This is the front half of the shell of a hand-held eye-examining head, 40,000 a year, used dry indoors. Heights are from the neck's mouth, depths forward from the lamp axis. The neck has a 10 mm collar, then a 16 mm shoulder at height 15.7 with flats 14 mm apart; a ring of 17.2 mm bore clamps the foot from height 14 with 130 N. The rear cover meets it at depth −6.5, with two 2.2 mm screws at height 69, 10 mm either side. Through the front work a 17 mm dial (axis at depth 5, heights 26.9 to 34.4) and a 3.8 × 3.4 mm slider lug at height 40, moving ±3.3 mm on a shield topped at depth 9.85. Light and sight pass at 53 and 55 through 9 × 12.4 × 0.7 mm glass. A filter rack at heights 48 to 49.8 needs holding at depth 7. An inner plate at depth −5, part of the mirror holder, spans heights 35.9 to 66, and dust must stay out there. The holder's deck, 26.8 mm wide, reaches forward to depth 8.95 at heights 35.9 to 38.1. The gear that drives the rack sits loose on a 1.5 mm pin at height 43.4, which ends at depth 8.9, and needs keeping on it. Coupling twist is 0.3 N·m.

The part needs a show face, three openings and many inner stops in one piece, so it is injection-moulded ABS with a 1.5 mm wall, drafted and pulled toward the front.

The foot has a gap that drops over the collar, square lands for shoulder and ring, and two ribs that key the flats. At 0.3 N·m over their 7.7 mm length the flats press with 39 N.

The slider slot is 10.4 mm wide, so its ends stop the 3.8 mm lug after 3.3 mm each way. A land round the slot runs 0.1 mm above the shield. Two ribs stop 0.1 mm above the rack and keep it from cocking. A stop 0.2 mm off the pin's end keeps the gear on. Two bulkheads meet the inner plate and close the mirror and filters off from all but fine dust. The lower one is notched for the deck, 0.1 mm clear at each side but with no play in front; a deck that comes out high would hold the shells apart, so the notch must go 0.1 mm deeper.

The glass sits in a rebate leaning 12°, which turns its reflection 24° away from the examiner. The screw bosses have 1.8 mm pilots that stop short of the outer face; sink there must be watched.

The model, in FreeCAD:

```python
"""Front housing."""

from math import cos, radians, sin, sqrt, tan
import FreeCAD as App
import Part
from FreeCAD import Vector

WALL, DRAFT, PLAY = 1.5, 0.6, 0.1
SPLIT = -6.5
WAIST = [(13.5, 15, 9.7, 13), (16.5, 15, 10.1, 12.6), (19.5, 15, 10.6, 12.2), (22.5, 15.7, 11, 11.7), (25.5, 17.5, 11.5, 11),
         (28.5, 19.3, 11.8, 10), (31.5, 20.4, 12.1, 9), (34.5, 20.9, 12.2, 8.2), (37.5, 20.8, 12.2, 7.6)]
BROW = [(35, 21.3, 12.7, 7.8), (49, 19.5, 11.5, 6.3), (63, 17.4, 9.1, 4.8), (77, 15.2, 5.9, 3.3)]
PLAN = (21.1, 37.5)  # the joint's outline turns here
FOOT_Y, STEP_Y, TOP_Y = 14, 36.3, 74.5
SIDE_LEAN, TOP_LEAN, BEVEL, BEVEL_BLEND = 3, 17, 31, 1.2
FACE_R, TOP_R, TOP_EDGE_R = 130, 80, 2.5
FLANGE_Y, FLANGE_HALF, FLANGE_TOP, FLANGE_CORNER_Y = 53, 17.4, 76.3, 74.7
DIAL_GAP_W = 14.8
DIAL_GAP_Y = (26.45, 34.85)
SLOT_W, SLOT_Y = 10.4, (38.2, 41.9)
WINDOW_W, WINDOW_Y, SILL = 7, (47.1, 59.2), 4.7
GLASS_W = 9
GLASS_L = 12.4
GLASS_Y = 54
GLASS_Z = 7.2
GLASS_TILT = 12
RIB_T, GLASS_RIM = 1.3, 0.5
LIP_D, LIP_W, LIP_Y = 17, 9, 12.4  # lip inside the ring's bore
SCREW_X = 10
SCREW_Y = 69
PILOT_D = 1.8
BOSS_D = 4.6
SPIGOT = 0.7
PILOT_END = 3
COLLAR_D = 10
STEM_Y = (17.2, 22)
SHOULDER_Y = FOOT_Y + WALL + 0.2
SHOULDER_FLATS = 14
RING_D = 19.5
DECK_HALF = 13.4
HOLDER_Y = 35.9
PLATE_Z = SPLIT + WALL
PLATE_TOP = 66
GEAR_Y, GEAR_Z, GEAR_FACE, GEAR_PIN_D, GEAR_PIN_L, GEAR_PIN_Z = 43.4, 5.2, 1.8, 1.5, 6, 2.9
SHIELD_Z = (8.95, 9.85)
GUIDE_X, GUIDE_L, GUIDE_Y, GUIDE_LEAD = 11.3, 13, (48.3, 49.4), 0.4  # the housing's two ribs over the rack
GLASS_SEAT = App.Placement(Vector(0, GLASS_Y, GLASS_Z), App.Rotation(Vector(1, 0, 0), -GLASS_TILT))


def across(y, lean=0):
    """Places what is drawn in x and z square to the lamp's axis at y; lean tips it about the shell joint for draft."""
    return App.Placement(Vector(0, y, 0), App.Rotation(Vector(1, 0, 0), -lean), Vector(0, 0, SPLIT))


def beyond(y, lean=0):
    """All the space on the far side of the plane across the lamp at y."""
    space = Part.makeBox(200, 100, 200, Vector(-100, 0, -100))
    space.Placement = across(y, lean)
    return space


def above(z):
    """All the space over the level z."""
    return Part.makeBox(200, 200, 50, Vector(-100, -100, z))


def block(w, y0, y1, z0, z1, x=0, r=0, taper=DRAFT):
    """A rib, pad or pocket along z, which narrows from z0 to z1."""
    a, b, depth = w / 2, (y1 - y0) / 2, abs(z1 - z0)
    s = depth * tan(radians(taper))
    body = Part.makeWedge(-a, 0, -b, s - b, s - a, a, depth, b, b - s, a - s)
    if r:
        body = body.makeFillet(r, [edge for edge in body.Edges if edge.BoundBox.YLength > depth / 2])
    body.Placement = App.Placement(Vector(x, (y0 + y1) / 2, z0), App.Rotation(Vector(0, 1, 0), Vector(0, 0, z1 - z0)))
    return body


def post(d, start, taper=0, y=None, z=None):
    """A round boss or hole from the point start to the level y or z, toward which it narrows."""
    run = Vector(0, y - start[1], 0) if z is None else Vector(0, 0, z - start[2])
    if taper:
        body = Part.makeCone(d / 2, d / 2 - run.Length * tan(radians(taper)), run.Length)
    else:
        body = Part.makeCylinder(d / 2, run.Length)
    body.Placement = App.Placement(Vector(*start), App.Rotation(Vector(0, 0, 1), run))
    return body


def rim(face, up):
    """The edges of a face, save the one that lies lowest in the direction up."""
    return sorted(face.Edges, key=lambda edge: edge.CenterOfMass.dot(up))[1:]


def shell_section(row, inset, below):
    """A crowned face, round corners and leaning sides, carried on below the joint."""
    y, half, face, corner = row
    side = lambda z: half - inset - (z - SPLIT) * tan(radians(SIDE_LEAN))
    flip = lambda p: Vector(-p.x, p.y, p.z)
    top = face - inset
    edge = top - side(top) ** 2 / (2 * FACE_R)
    crown_r = (side(edge) ** 2 + (top - edge) ** 2) / (2 * (top - edge))
    crown = Vector(0, y, top - crown_r)

    # the corner's round touches the side at low and the crown at high
    r = corner - inset
    s, c = sin(radians(SIDE_LEAN)), cos(radians(SIDE_LEAN))
    out = Vector(c, 0, s)
    d = side(crown.z) * c - r
    centre = crown + out * d + Vector(-s, 0, c) * sqrt((crown_r - r) ** 2 - d ** 2)
    ray = (centre - crown).normalize()
    low = centre + out * r
    mid = centre + (out + ray).normalize() * r
    high = centre + ray * r

    foot = Vector(side(SPLIT - below), y, SPLIT - below)
    curves = [
        Part.LineSegment(flip(low), flip(foot)),
        Part.LineSegment(flip(foot), foot),
        Part.LineSegment(foot, low),
        Part.Arc(low, mid, high),
        Part.Arc(high, Vector(0, y, top), flip(high)),
        Part.Arc(flip(high), flip(mid), flip(low)),
    ]
    return Part.Wire([curve.toShape() for curve in curves])


def arch(r, plane):
    """A half round on the lamp's axis, with drafted legs that pass the joint."""
    foot = r + 12 * tan(radians(2))
    curves = [
        Part.LineSegment(Vector(-r, 0, 0), Vector(-foot, 0, -12)),
        Part.LineSegment(Vector(-foot, 0, -12), Vector(foot, 0, -12)),
        Part.LineSegment(Vector(foot, 0, -12), Vector(r, 0, 0)),
        Part.Arc(Vector(r, 0, 0), Vector(0, 0, r), Vector(-r, 0, 0)),
    ]
    wire = Part.Wire([curve.toShape() for curve in curves])
    wire.Placement = plane
    return wire


def waist(inset):
    """The housing below its step, bevelled down to the ring."""
    bevel = Part.makeLoft(
        [arch(RING_D / 2 + min(y, 8) / tan(radians(BEVEL)), across(FOOT_Y + inset + y, DRAFT)) for y in (-1, 8, 30)],
        True,
        True,
    )
    form = Part.makeLoft([shell_section(row, inset, 1) for row in WAIST], True, False, False, 8)
    form = form.common(bevel)
    if not inset:
        near = [edge for edge in form.Edges if FOOT_Y - 0.3 <= edge.CenterOfMass.y <= WAIST[2][0]]
        form = form.makeFillet(BEVEL_BLEND, [max(near, key=lambda edge: edge.Length)])
    return form.common(beyond(FOOT_Y + inset, DRAFT))


def shell(inset=0):
    """The housing's outer form, or the room that lies inset under it."""
    top = post(2 * (TOP_R - inset + 3 * tan(radians(TOP_LEAN))), (0, TOP_Y - TOP_R, SPLIT - 3), TOP_LEAN, z=20)
    form = Part.makeLoft([shell_section(row, inset, 2) for row in BROW], True, False, False, 8)
    form = form.common(beyond(STEP_Y, 1))
    step = min(form.Faces, key=lambda face: face.CenterOfMass.y)
    form = form.makeFillet(0.15, rim(step, Vector(0, 0, 1)))
    form = form.common(top)
    end = max(form.Faces, key=lambda face: face.CenterOfMass.y)
    form = form.makeFillet(TOP_EDGE_R - inset, rim(end, Vector(0, 0, 1)))
    return form.fuse(waist(inset)).common(above(SPLIT - inset / 3))


def housing_openings():
    """Dial gap, slider slot and the light window with its sloping sill."""
    r = 0.7
    sections = []
    for z, w, y0, y1 in ((12, WINDOW_W, *WINDOW_Y), (5, WINDOW_W - 0.4, WINDOW_Y[0] + SILL, WINDOW_Y[1] - 0.2)):
        x = w / 2 - r
        corners = [Vector(-x, y0 + r, z), Vector(x, y0 + r, z), Vector(x, y1 - r, z), Vector(-x, y1 - r, z)]
        sections.append(Part.makePolygon(corners + corners[:1]).makeOffset2D(r))
    window = Part.makeLoft(sections, True)
    return block(DIAL_GAP_W, *DIAL_GAP_Y, 14, 9, r=0.3, taper=0).multiFuse([
        block(SLOT_W, *SLOT_Y, 14, 9, r=0.2, taper=0),
        window,
    ])


def neck_gap():
    """The housing drops over the neck's collar by this gap, which the ring hides."""
    return Part.Face(arch(COLLAR_D / 2 + PLAY / 2, across(LIP_Y - 1))).extrude(Vector(0, 5.5, 0))


# hold the rack's outer end down beside its teeth, so that it can't cock
guide = block(GUIDE_L, *GUIDE_Y, 12, GEAR_Z + GEAR_FACE + PLAY, x=GUIDE_X)
underside = min(guide.Faces, key=lambda face: face.CenterOfMass.z)
guide = guide.makeChamfer(GUIDE_LEAD, [min(underside.Edges, key=lambda edge: edge.CenterOfMass.x)])
guides = [guide, guide.mirror(Vector(0, 0, 0), Vector(1, 0, 0))]

pane_w, pane_l = GLASS_W + 2 * PLAY, GLASS_L + 5 * PLAY
pane = Part.makePlane(pane_w, pane_l, Vector(-pane_w / 2, -pane_l / 2, 0))
pane.Placement = GLASS_SEAT
rebate = pane.extrude(Vector(0, 0, -1))
over_rim = Part.makeBox(200, 200, 100, Vector(-100, -100, -GLASS_RIM))
over_rim.Placement = GLASS_SEAT

inside = block(GLASS_W + 1.8, WINDOW_Y[0] - 0.4, WINDOW_Y[1] + 1.8, 12, 4)  # window tunnel, with a rebate for the pane
inside = inside.common(over_rim).cut(rebate)
inside = inside.multiFuse(guides + [
    block(46, HOLDER_Y, HOLDER_Y + RIB_T, 12, PLATE_Z + PLAY),  # two bulkheads meet the mirror holder and keep dust out
    block(46, PLATE_TOP, PLATE_TOP + RIB_T, 9, SPLIT + PLAY),
])
inside = inside.cut(block(2 * (DECK_HALF + PLAY), HOLDER_Y - 1, HOLDER_Y + 3, SPLIT, SHIELD_Z[0]))
ribs = [
    block(SLOT_W + 3, HOLDER_Y + 1, GEAR_Y - 0.5, 13, SHIELD_Z[1] + PLAY),  # the slider runs on this land all round its slot
    block(2, GEAR_Y - GEAR_PIN_D / 2, GEAR_Y + 2, 13, GEAR_PIN_Z + GEAR_PIN_L + 2 * PLAY),  # keeps the gear on its pin
]
for side in (-1, 1):
    ribs += [
        block(WALL, FOOT_Y + 1, STEM_Y[0], 9, SPLIT, x=side * (SHOULDER_FLATS + WALL) / 2),  # keys the neck by its flats
        block(2, FOOT_Y + 1, SHOULDER_Y, 9, SPLIT, x=side * (SHOULDER_FLATS - 1) / 2, taper=0),  # square land for the neck's shoulder
        post(BOSS_D + 0.4, (side * SCREW_X, SCREW_Y, 12), DRAFT, z=SPLIT - SPIGOT),
        block(1.4, SCREW_Y, TOP_Y, 12, SPLIT + 1, x=side * SCREW_X),
    ]
inside = inside.multiFuse(ribs)

right, left = Vector(*PLAN, SPLIT), Vector(-PLAN[0], PLAN[1], SPLIT)
top_right, top_left = Vector(FLANGE_HALF, FLANGE_CORNER_Y, SPLIT), Vector(-FLANGE_HALF, FLANGE_CORNER_Y, SPLIT)
outline = Part.Wire([
    Part.LineSegment(right, top_right).toShape(),
    Part.Arc(top_right, Vector(0, FLANGE_TOP, SPLIT), top_left).toShape(),
    Part.LineSegment(top_left, left).toShape(),
    Part.LineSegment(left, right).toShape(),
])
flange = Part.Face(outline).extrude(Vector(0, 0, WALL))
flange = flange.makeFillet(
    2.5, [edge for edge in flange.Edges if edge.BoundBox.ZLength > WALL / 2 and edge.CenterOfMass.y > FLANGE_Y]
)
flange_face = max(flange.Faces, key=lambda face: face.CenterOfMass.z)
flange = flange.makeFillet(0.7, rim(flange_face, Vector(0, 1, 0)))
flange = flange.common(beyond(FLANGE_Y))

lip = block(LIP_W, LIP_Y, FOOT_Y + 1, 0, 9, taper=1).common(post(LIP_D, (0, 0, 0), y=20))

# square land for the ring
land = (
    post(LIP_D + 1.6, (0, FOOT_Y, 0), y=FOOT_Y + 0.5)
    .cut(post(LIP_D - PLAY, (0, FOOT_Y, 0), y=FOOT_Y + 0.5))
    .common(above(SPLIT))
)

housing = shell().fuse(flange).fuse(lip).fuse(land).cut(shell(WALL).cut(inside))
for side in (-1, 1):
    housing = (
        housing
        .fuse(post(BOSS_D, (side * SCREW_X, SCREW_Y, SPLIT + 0.5), z=SPLIT - SPIGOT))
        .cut(post(PILOT_D, (side * SCREW_X, SCREW_Y, SPLIT - SPIGOT), DRAFT, z=PILOT_END))
    )
housing = housing.cut(housing_openings()).cut(neck_gap())

result = housing.removeSplitter()
Part.show(result)
```
